- Needed: 1,500 a year, one for the motor drawer of each plate sealer.
- Datum: the pinion's axis with the drawer shut, and the tray's underside. The drawer opens forward by 170 mm.
- Pinion: brass, module 1, 20 teeth, 20° pressure angle; its teeth lie 0.5 to 7 mm below the tray. It pushes with 14 N.
- Tray: 8 mm aluminium, from 39 mm in front of the axis to 214 behind. A pan fills its top from 3 to 95 mm behind the axis, so no screw head can lie there. Slots in it let the rack shift 1 mm sideways each way.
- Rail blocks begin 20.5 mm to the side of the axis.
- The drawer passes over a fixed sill 7.3 mm below the tray.
- The drawer can be pulled right out. On refitting, the rack's rear end meets a pinion standing at any angle.
- Wet with spills at times.

The travel needs 170 mm of teeth. The rack is 196 mm long and runs past the meshing point by 14 mm at the front and 12 at the rear.

Acetal runs on brass without grease and ignores spills. It is also strong enough: 14 N at the tip of a 2.25 mm tooth gives 14 x 2.25 x 6 / (5.5 x 2.4²) = 6 MPa. The bar is sawn to 9 x 6 mm and its teeth are milled gap by gap with a module 1 rack cutter, the gaps 0.08 mm wider for backlash. At 6 mm thick it clears the sill by 1.3 mm; its back stays 1.5 mm from the blocks even when shifted fully outward.

Three M3 threads lie 7 mm in front of the axis and 104 and 139 mm behind it, clear of the pan. Beyond the last one, 43 mm are left free. This tail ends in a whole tooth and bends aside by 0.2 mm at 3 x 2,800 x 154 / 43³ x 0.2 = 3 N, so it gives way if it meets a pinion tooth head-on.

The part in build123d (millimetres):

```python
"""Rack. Its origin lies on the pitch line, 10 mm to the side of the pinion's axis, at the tray's underside; y points to the rear. The rack ends in a whole tooth on a free tail, which springs aside if it meets a tip of the pinion as the drawer is refitted."""

import math
from build123d import *

STRIP, SKIN, SHEET, PLATE = 0.5, 1, 1.5, 2
CLEARANCE = {2: 2.4, 2.9: 3.4, 3: 3.4, 4: 4.5}
CLINCH = {3: (4.2, 6.3, 1.5), 4: (5.4, 7.9, 2)}  # self-clinching nuts: shank, body, height
ADJUST = 2
WIDTH = 178
DEPTH = 327
FLOOR_Z = 15
TOP_Z = 310
FLANGE = 18
SIDE_SCREW_END, LOW_SCREW_Z = 52, 25
FOOT_X = 58
FOOT_YS = (13, 295)
FOOT_WEB = 5
REAR_Y = DEPTH - SKIN - SHEET
BROW_DEPTH = 38
FACE_Y, FACE_Z, FACE_R = -43, 212, 300  # crest and radius of the bowed face
BEZEL_BOSSES = [(79.5, 305, 13), (70, 100, 18)]  # x, z and depth of the hole
KNOB_Z = 243
TILT = 8
BOARD_T = 1.6
KEYS_DOWN = 13
PANEL_SCREWS = [(x, y) for x in (-64, 64) for y in (-8, 45)]
KEYS_SCREWS = [(-18, -11), (18, -11)]
AXIS_Y = 60
FRAME_X = 85
TIE_Y = 40
SHELF_Z = 63
DECK_Z = 140
BRIDGE_Z = 287
BRIDGE_BACK = 52
WALL_Y = -12
INSIDE_X, FLANGE_HOLE = FRAME_X - PLATE, 11
STROKE = 38
LIFT_MOTOR, MOTOR_FLANGE = (56.4, 41, 38.1, 47.14, 5.1, 5), 5  # NEMA 23: square, length, pilot, and spacing, size and depth of the holes
YOKE_Z = SHELF_Z + FLANGE
YOKE_W = 34
ROD_X = 28
ROD_L = 60
BUSH_PCD = 23
TABLE_T = 7
TABLE_Z = YOKE_Z + ROD_L + TABLE_T
EYE_FOOT = 3.1
EYE_HOLES = 19
LIFT_FLAG = (-14, -4.5)
LIFT_EYE_ZS = (YOKE_Z + LIFT_FLAG[0] + 1, YOKE_Z + STROKE + LIFT_FLAG[1] - 1)  # each beam breaks 1 before its stop
TRAVEL = 170
RAIL_X = 66.5
RAIL_HOLES = (-20, 120, 200)
BLOCK_Y = 14
GUIDE_H = 10
TRAY_YS = (-28, 225)
TRAY_T = 8
TRAY_NEST = 4
TRAY_Z = DECK_Z + GUIDE_H + TRAY_T
DRAWER_MOTOR = (35.2, 34, 22, 26, 3, 4.5)  # NEMA 14
PINION_X, PINION_Y, MODULE, TEETH, BACKLASH = 36, 11, 1, 20, 0.08
RACK_W, RACK_T, RACK_GAPS, RACK_HOLES = 9, 6, range(-4, 59), (4, 115, 150)
PITCH_R = MODULE * TEETH / 2
RACK_YS = [k * math.pi * MODULE for k in (RACK_GAPS[0] - 0.5, RACK_GAPS[-1])]
BRACKET_X = 38
FLAG_X = -42.5
FLAG_YS = (190, 210)
DRAWER_EYE_YS = (FLAG_YS[0] - TRAVEL + 1, FLAG_YS[1] - 0.5)  # the beams break 1 and 0.5 before the stops
LEAF_T = 0.8
LEAF_X = -57
PAN_Z = TRAY_Z - TRAY_NEST
PLATEN_T = 15.5
PLATEN_Z = 210
SET_Y = 14
CUTOUT_Y, CUTOUT_HOLES, EARTH_SCREW = -12, 24, (19, SET_Y)
POST_X = 44
POST_Y = 30
POST_L = 10
SHIELD_Z = PLATEN_Z + PLATEN_T + POST_L + STRIP
CARRIER_T = 6
CARRIER_Z = SHIELD_Z + POST_L
SWITCH_Y = 106
SWITCH_T = 6.4
SWITCH_DOWN = 8.5
INLET = (-45, 58)
EARTH_SPOTS = [(-28, 85), (-8, 85)]
SUPPLY = (-30, 150)
CONTROL = (0, 250)
FAN = (43, 172)
FAN_HOLES = 50
NEUTRAL = (52, 52)
NEUTRAL_HOLES = 28
INLET_FLANGE = 3
CONTROL_W = 130
CONTROL_H = 80
STANDOFF_L = 8
CONTROL_HOLES = [(s * (CONTROL_W / 2 - 5), t * (CONTROL_H / 2 - 5)) for s in (-1, 1) for t in (-1, 1)]
BASE_STUD = (-15, 280)
LUG_T = 0.8
WASHER_T = 0.5
CLIP_T = 2
SIDES = (-1, 1)
FOUR = [(s, t) for s in SIDES for t in SIDES]
DOWN, FRONT, BACK = Rot(180, 0, 0), Rot(90, 0, 0), Rot(-90, 0, 0)
SIDE = {s: Rot(0, 90 * s, 0) for s in SIDES}


def face_y(z):
    return FACE_Y + FACE_R - math.sqrt(FACE_R**2 - (z - FACE_Z) ** 2)


def on_axis(z, x=0, y=0):
    return Pos(x, AXIS_Y + y, z)


def on_rear(spot, x=0, z=0, inward=0):
    return Pos(spot[0] + x, REAR_Y - inward, spot[1] + z)


PAN_AT, PLATEN_AT, SHIELD_AT, CARRIER_AT = (on_axis(z) for z in (PAN_Z, PLATEN_Z, SHIELD_Z, CARRIER_Z))
RACK_AT = Pos(PINION_X + PITCH_R, PINION_Y, TRAY_Z - TRAY_T)
BRACKET_AT, GUARD_AT = Pos(0, TRAY_YS[0] - PLATE, TRAY_Z), Pos(0, WALL_Y + TRAVEL, TRAY_Z)
PANEL_AT = Pos(0, face_y(KNOB_Z), KNOB_Z) * Rot(90 - TILT, 0, 0)
KEYS_AT = PANEL_AT * Pos(0, 0, -KEYS_DOWN - BOARD_T)
CONTROL_AT = on_rear(CONTROL, inward=STANDOFF_L - SHEET) * FRONT
SWITCH_AT = Pos(INSIDE_X - SWITCH_T / 2, SWITCH_Y, CARRIER_Z - SWITCH_DOWN)
DRAWER_EYES = [Pos(FLAG_X, y, DECK_Z - PLATE - EYE_FOOT) for y in DRAWER_EYE_YS]
LIFT_EYES = [on_axis(z, -INSIDE_X, (PLATE - YOKE_W) / 2) * SIDE[1] * Rot(0, 0, 90) for z in LIFT_EYE_ZS]
BLOCKS = [Pos(s * RAIL_X, BLOCK_Y, DECK_Z) for s in SIDES]
CLIPS = [*(on_axis(BRIDGE_Z - FLANGE_HOLE, x, BRIDGE_BACK) * BACK for x in (-25, 40)), Pos(-56, 10, BRIDGE_Z), Pos(-30, 170, DECK_Z - PLATE) * DOWN]
EARTHS = [*(on_rear(spot) * FRONT * Rot(0, 0, -90 * s) for spot, s in zip(EARTH_SPOTS, SIDES)), Pos(*BASE_STUD, FLOOR_Z + PLATE), PLATEN_AT * Pos(*EARTH_SCREW, PLATEN_T) * Rot(0, 0, 90)]
SCREWS = {
    "Foot screw": ("ISO7045", 4, 10, [Pos(s * FOOT_X, y, FLOOR_Z - FOOT_WEB) * DOWN for s in SIDES for y in FOOT_YS]),
    "Upright screw": ("ISO7380", 4, 8, [on_axis(FLOOR_Z, s * (FRAME_X - FLANGE_HOLE), t * TIE_Y) * DOWN for s, t in FOUR]),
    "Shelf screw": ("ISO7380", 4, 6, [on_axis(SHELF_Z - FLANGE_HOLE, s * FRAME_X, t * 22) * SIDE[s] for s, t in FOUR]),
    "Deck screw": ("ISO7380", 4, 6, [on_axis(DECK_Z - PLATE + FLANGE_HOLE, s * FRAME_X, t * TIE_Y) * SIDE[s] for s, t in FOUR]),
    "Bridge screw": ("ISO7380", 4, 6, [on_axis(BRIDGE_Z - FLANGE_HOLE, s * FRAME_X, t * TIE_Y) * SIDE[s] for s, t in FOUR]),
    "Wall screw": ("ISO7380", 4, 6, [Pos(s * 68, WALL_Y, z - FLANGE_HOLE) * FRONT for s in SIDES for z in (DECK_Z, BRIDGE_Z)]),
    "Lift motor screw": ("ISO4762", 4, 10, [on_axis(SHELF_Z - PLATE - MOTOR_FLANGE, s * LIFT_MOTOR[3] / 2, t * LIFT_MOTOR[3] / 2) * DOWN for s, t in FOUR]),
    "Rod screw": ("ISO4762", 4, 10, [on_axis(YOKE_Z - PLATE, s * ROD_X) * DOWN for s in SIDES]),
    "Table screw": ("ISO10642", 4, 16, [on_axis(TABLE_Z, s * ROD_X) for s in SIDES]),
    "Bush screw": ("ISO7380", 3, 6, [on_axis(DECK_Z, s * ROD_X, t * BUSH_PCD / 2) for s, t in FOUR]),
    "Barrier screw": ("ISO7380", 3, 10, [eye * Pos(t * EYE_HOLES / 2, 0, EYE_FOOT + PLATE) for eye in DRAWER_EYES for t in SIDES]
                      + [eye * Pos(t * EYE_HOLES / 2, 0, -PLATE) * DOWN for eye in LIFT_EYES for t in SIDES]),
    "Drawer motor screw": ("ISO7380", 3, 16, [Pos(PINION_X + s * DRAWER_MOTOR[3] / 2, PINION_Y + t * DRAWER_MOTOR[3] / 2, DECK_Z) for s, t in FOUR]),
    "Block screw": ("ISO7380", 3, 5, [block * Pos(s * 7.5, t * 8, -PLATE) * DOWN for block in BLOCKS for s, t in FOUR]),
    "Rail screw": ("ISO4762", 3, 8, [Pos(s * RAIL_X, y, TRAY_Z - TRAY_T - 3) * DOWN for s in SIDES for y in RAIL_HOLES]),
    "Rack screw": ("ISO7380", 3, 12, [Pos(PINION_X + PITCH_R + 4.6, y, TRAY_Z) for y in RACK_HOLES]),
    "Tab screw": ("ISO7380", 3, 6, [Pos(LEAF_X - 2, y, TRAY_Z + LEAF_T) for y in (FLAG_YS[0] + 4, FLAG_YS[1] - 4)]),
    "Bracket screw": ("ISO7380", 4, 8, [BRACKET_AT * Pos(s * BRACKET_X, FLANGE_HOLE, PLATE) for s in SIDES]),
    "Guard screw": ("ISO7380", 4, 8, [GUARD_AT * Pos(s * BRACKET_X, FLANGE_HOLE, SKIN) for s in SIDES]),
    "Door screw": ("TAPPING", 2.9, 9.5, [BRACKET_AT * Pos(s * 50, PLATE, z) * BACK * Rot(0, 0, 90) for s in SIDES for z in (14, 38)]),
    "Platen screw": ("ISO4762", 4, 35, [on_axis(CARRIER_Z + CARRIER_T, s * POST_X, t * POST_Y) for s, t in FOUR]),
    "Cut-out screw": ("ISO7045", 3, 6, [on_axis(PLATEN_Z + PLATEN_T + STRIP, s * CUTOUT_HOLES / 2, CUTOUT_Y) for s in SIDES]),
    "Earth screw": ("ISO7045", 4, 8, [EARTHS[-1] * Pos(0, 0, WASHER_T + LUG_T)]),
    "Switch screw": ("ISO7045", 2, 12, [SWITCH_AT * Pos(SWITCH_T / 2 + PLATE, t * 4.75, 0) * SIDE[1] for t in SIDES]),
    "Bezel screw": ("TAPPING", 2.9, 9.5, [Pos(s * x, WALL_Y + SHEET, z) * BACK for s in SIDES for x, z, _ in BEZEL_BOSSES]),
    "Panel screw": ("TAPPING", 2.9, 9.5, [KEYS_AT * Pos(x, y) * DOWN for x, y in PANEL_SCREWS + KEYS_SCREWS]),
    "Brow screw": ("TAPPING", 2.9, 9.5, [Pos(s * 45, BROW_DEPTH / 2, TOP_Z - SKIN) * DOWN for s in SIDES]),
    "Rear screw": ("ISO7380", 4, 6, [Pos(s * 50, REAR_Y + SHEET, LOW_SCREW_Z) * BACK for s in SIDES]),
    "Inlet screw": ("ISO7045", 3, 10, [on_rear(INLET, s * 18, inward=-SHEET - INLET_FLANGE) * BACK for s in SIDES]),
    "Fan screw": ("ISO7045", 3, 10, [on_rear(FAN, s * FAN_HOLES / 2, t * FAN_HOLES / 2, -SHEET) * BACK for s, t in FOUR]),
    "Terminal screw": ("ISO7045", 3, 10, [on_rear(NEUTRAL, s * NEUTRAL_HOLES / 2, inward=-SHEET) * BACK for s in SIDES]),
    "Supply screw": ("ISO7045", 3, 5, [on_rear(SUPPLY, z=t * 27.5, inward=-SHEET) * BACK for t in SIDES]),
    "Clip screw": ("ISO7380", 4, 8, [clip * Pos(0, 0, CLIP_T) for clip in CLIPS]),
    "Board screw": ("ISO7045", 3, 6, [CONTROL_AT * Pos(x, y, BOARD_T) for x, y in CONTROL_HOLES]),
    "Side screw": ("ISO7045", 4, 8, [Pos(s * WIDTH / 2, y, LOW_SCREW_Z) * SIDE[s] for s in SIDES for y in (SIDE_SCREW_END, DEPTH - SIDE_SCREW_END)]),
    "Flange screw": ("ISO7045", 3, 6, [Pos(s * 80, DEPTH, z) * BACK for s in SIDES for z in (60, 250)]),
    "Cover screw": ("ISO7045", 3, 6, [Pos(s * 50, DEPTH, TOP_Z - 9) * BACK for s in SIDES]),
}


def screws_in(at, name):
    """The places of these screws, seen from a piece that stands at `at`."""
    return [at.inverse() * place for place in SCREWS[name][3]]


def holes(at, clear=(), tapped=(), clinched=(), slotted=()):
    """Clearance holes, tapped holes, holes for clinch nuts and slots for the named screws, in the piece being built."""
    for name in (*clear, *tapped, *clinched):
        _, d, length, _ = SCREWS[name]
        with Locations(*screws_in(at, name)):
            Hole((d if name in tapped else CLINCH[d][0] if name in clinched else CLEARANCE[d]) / 2, length + 4)
    for name in slotted:
        _, d, length, _ = SCREWS[name]
        with Locations(*screws_in(at, name)):
            Box(ADJUST, CLEARANCE[d], 2 * length, mode=Mode.SUBTRACT)
            with GridLocations(ADJUST, 0, 2, 1):
                Hole(CLEARANCE[d] / 2, length)


step, slope = math.pi * MODULE, math.tan(math.radians(20))
tip, root = (step / 4 + BACKLASH / 2 + slope * rise * MODULE for rise in (1, -1.25))
with BuildPart() as rack:
    with BuildSketch():
        with Locations((-MODULE, RACK_YS[0])):
            Rectangle(RACK_W, RACK_YS[1] - RACK_YS[0], align=Align.MIN)
        with Locations(*[(0, k * step) for k in RACK_GAPS]):
            Polygon((-MODULE, -tip), (1.25 * MODULE, -root), (1.25 * MODULE, root), (-MODULE, tip), align=None, mode=Mode.SUBTRACT)
    extrude(amount=-RACK_T)
    holes(RACK_AT, [], ["Rack screw"])

result = rack.part
```
